Over the rear axle of a model crawler is a small ballast tray. Two of these spacers hold it up near its middle.

- The tray's underside must lie 7 mm above the top of a link bracket, which is 7 mm wide there.
- An M3 countersunk screw passes down through the tray, the spacer and the bracket into the axle. The two screws are 10.2 mm apart.
- The main load is the screw's own clamping, about 1.5 kN.
- Mud and splashes.
- 200 a year.

Clamping sets the size. I turn a plain sleeve from 6061-T6 rod, 7 mm long, with a 3.2 mm bore that passes the M3 screw freely.

An outside diameter of 6 mm keeps the end face within the bracket's 7 mm width and leaves 4.2 mm between neighbours. Lengthwise, the bracket's flat top ends at a rounded edge 2.4 mm behind the rear screw's centre, so a sliver of that spacer's face, 0.5 mm at its widest, hangs free. The ring's area is 20 mm², so 1.5 kN presses it with 74 MPa, about a quarter of the alloy's yield. Less its broken edges and that sliver, the rear spacer's lower face bears on 16 mm² with 92 MPa, a third of yield, which still holds. A plastic sleeve would creep under that and let the screw go slack. Both ends are faced square, since they set the tray's height, and the edges are broken by 0.1 mm.

The part in FreeCAD (millimetres):

```python
"""Tray spacer."""

import FreeCAD as App
import Part
from FreeCAD import Vector

M3_CLEAR = 3.2
STANDOFF_D = 6
TRAY_LIFT = 7

d = STANDOFF_D
length = TRAY_LIFT
edge = 0.1

sleeve = Part.makeCylinder(d / 2, length).cut(Part.makeCylinder(M3_CLEAR / 2, length))
sleeve = sleeve.makeChamfer(edge, [e for e in sleeve.Edges if isinstance(e.Curve, Part.Circle)])

result = sleeve
Part.show(result)
```
